The temperature of a motor winding is read by a small sensor whose circuit people may touch at the data plug. The winding is fed from 400 V mains through an inverter. The sensor has an insulating sleeve, but one layer isn't enough: a second must lie between it and the copper.

1. Sensor: 4 × 8 mm, bonded on top.
2. Seat: a flat ring of laced and varnished leads, 28 to 34.5 mm from the motor's axis. The sensor's short side lies along the radius, centred at 31 mm.
3. Surface path from sensor to winding: at least 2.5 mm all round.
4. The reading may lag, but self-heating at 1 mA through 1,000 ohms must stay under 0.5 K across this layer.
5. Winding up to 155 °C.
6. 4,000 a year.

A flat piece of aramid paper, 0.25 mm thick, gives the second layer. It stands the winding's heat and takes adhesive and varnish.

I make it 10 × 14 mm. With the 4 × 8 mm sensor in the middle, 3 mm of paper is left on every side, above the 2.5 mm asked for. Across the radius it runs from 26 to 36 mm, so it covers the ring of leads and overhangs both its edges.

Thin paper also lets the heat through. Under the sensor its resistance is about 0.00025 / (0.14 × 32·10⁻⁶) = 56 K/W. The sensor makes 1 mW, so the paper adds 0.06 K.

The outline is cut on a steel-rule die. The corners have a 1 mm radius so that they don't lift or catch while the bond sets.

The model, in FreeCAD:

```python
"""Sensor pad. A second layer of insulation between the winding and the sensor's low-voltage circuit.

The origin is the middle of the face on the winding, 31 mm from the motor's axis. X runs outward along the radius, Z toward the sensor.
"""

import FreeCAD as App
import Part
from FreeCAD import Vector

LINER = 0.25
PAD = (10, 14)
RADIUS = 1

pad = Part.makeBox(PAD[0], PAD[1], LINER, Vector(-PAD[0] / 2, -PAD[1] / 2, 0))
corners = [e for e in pad.Edges if abs(e.BoundBox.ZLength - LINER) < 1e-3]

result = pad.makeFillet(RADIUS, corners)
Part.show(result)
```
